The thin upper skin of a drone's outer wing buckles in flight unless something stands behind it. This is the foremost of its spanwise stiffeners. Datum: the panel's root, on the chord plane.

- Line: 76 mm aft of the root's leading edge, parallel to the span.
- The skin's inner face along that line is 29.1 mm above the chord plane at 13 mm out, 26.4 at 180, 22.4 at 370 and 16.0 at 569.
- The leading edge sweeps back. It is 58 mm aft at 569 mm out, and crosses this line before 700 mm.
- A closing rib fills the first 13 mm. Further ribs, 3 mm thick, stand at 180, 370 and 567 mm. They may be notched 4 mm deep at the skin.
- The skin is compressed along the span at 3.8 g.
- Forty a year, two in each aircraft.

A strip on edge gives the most stiffness for its mass, so I laser-cut it from 1.5 mm plywood, 11.5 mm deep. Plywood is much stiffer than the skin, and glues well along the edge.

The bonded edge follows the skin as it drops from 29 to 16 mm. I set it at each rib and halfway along the two outer bays, 0.1 mm below the skin for the glue.

At each rib the two pieces are half-lapped. The stiffener has a 3.2 mm slot from its free edge, which leaves 4 mm of wood at the skin, and those 4 mm lie in the rib's notch. The strip runs unbroken past the first two ribs and can be pressed in from above once the ribs are bonded.

It ends at the outer face of the third rib. One bay further on, the leading edge crosses its line.

CAD program (build123d, mm):

```python
"""Panel stiffener A."""

import math
from build123d import *

PLY = 3
BOND = 0.1  # glue line
SKIN = 0.75
CHORD = 386
PANEL = [(0, 0, CHORD, 14.4), (620, 63, 374, 12.6), (1125, 158, 350, 8.7)]
HINGE_U = 278
HINGE_W = 4
SKIN_EDGE = 271.5
PANEL_FLANGE = 5
SPIGOT = 8
STIFFENER = 1.5
STIFFENER_DEPTH = 11.5
STIFFENER_LAP = 4
PANEL_STIFFENERS = {76: 2, 114: 3, 152: 4, 190: 5, 228: 5}  # along a panel's chord, and the rib that each ends in
FLAP = (3, 401, 161, (45, 350))
AILERON = (405, 1203, 548, (450, 770, 1070))
ARM_PLANE = 5.5
TRAY_SPAN = (-48, 21)
TRAY_LEDGE = 2
SERVO_RIB = TRAY_SPAN[1] + TRAY_LEDGE - ARM_PLANE + BOND + PLY / 2  # from a horn to the rib that carries its servo
PANEL_RIBS = (FLAP[2] + SERVO_RIB, 370, AILERON[2] + SERVO_RIB, 700, 905, 1108)


def about(size, middle=0):
    return middle - size / 2, middle + size / 2


def between(table, at):
    """The row of a table at a value of its first column."""
    i = max(0, min(sum(row[0] <= at for row in table) - 1, len(table) - 2))
    a, b = table[i], table[i + 1]
    return [p + (q - p) * (at - a[0]) / (b[0] - a[0]) for p, q in zip(a, b)]


def fullness(t):
    """The NACA four-digit thickness, 1 at its largest; t is the root of the share of the chord."""
    return 2.969 * t - 1.26 * t ** 2 - 3.516 * t ** 4 + 2.843 * t ** 6 - 1.036 * t ** 8


def flank(station, up, out, end, hinge=(HINGE_U, HINGE_W), count=16):
    """Points from the nose to u = end along the upper (up = 1) or lower side, so far outside the skin's inner face."""
    _, lead, trail, radius = station
    lead += SKIN
    height = (radius - SKIN + up * hinge[1]) / fullness(math.sqrt((hinge[0] - lead) / (trail - lead)))
    if out < 0:
        lead, height, out = lead - 2 * out, height + out, 0
    points = []
    for i in range(count + 1):
        t = math.sqrt((end - lead) / (trail - lead)) * i / count
        along = Vector(2 * t * (trail - lead), height * (fullness(t + 1e-5) - fullness(t)) / 1e-5).normalized()
        points.append((lead + (trail - lead) * t * t - out * along.Y * (i < count), up * (height * fullness(t) + out * along.X)))
    return points


def panel_flank(s, up, out, count=16):
    rows = [[row[0], *(v for p in flank(row, up, out, SKIN_EDGE, count=count) for v in p)] for row in PANEL]
    values = between(rows, s)[1:]
    return list(zip(values[::2], values[1::2]))


def skin_height(s, u, up, out):
    return between(panel_flank(s, up, out, 60), u)[1]


def stiffener_top(s, u):
    return min(skin_height(s, edge, 1, 0) for edge in about(STIFFENER, u)) - BOND


PANEL_INSIDE = (PANEL_FLANGE + SPIGOT + BOND, PANEL[1][0], PANEL[2][0] - SPIGOT - BOND)


def make_stiffener(edge, ribs):
    """Stands on edge behind a skin and keeps it from buckling; half-lapped into the ribs. X along the span; edge: points of the bonded edge."""
    with BuildPart() as stiffener:
        with BuildSketch():
            Polygon(*[(s, w - STIFFENER_DEPTH) for s, w in edge], *reversed(edge), align=None)
            for s, thick in ribs:
                with Locations((s, between(edge, s)[1] - STIFFENER_LAP)):
                    Rectangle(thick + 2 * BOND, STIFFENER_DEPTH, align=(Align.CENTER, Align.MAX), mode=Mode.SUBTRACT)
        extrude(amount=STIFFENER / 2, both=True)
    return stiffener.part


number = 0

u, last = list(PANEL_STIFFENERS.items())[number]
ribs, end = PANEL_RIBS[:last + 1], PANEL_RIBS[last] + PLY / 2
stations = sorted(s for s in (*PANEL_INSIDE, *ribs[:-1], *((a + b) / 2 for a, b in zip(ribs, ribs[1:])), end) if s <= end)

result = make_stiffener([(s, stiffener_top(s, u)) for s in stations], [(s, PLY) for s in ribs])
```
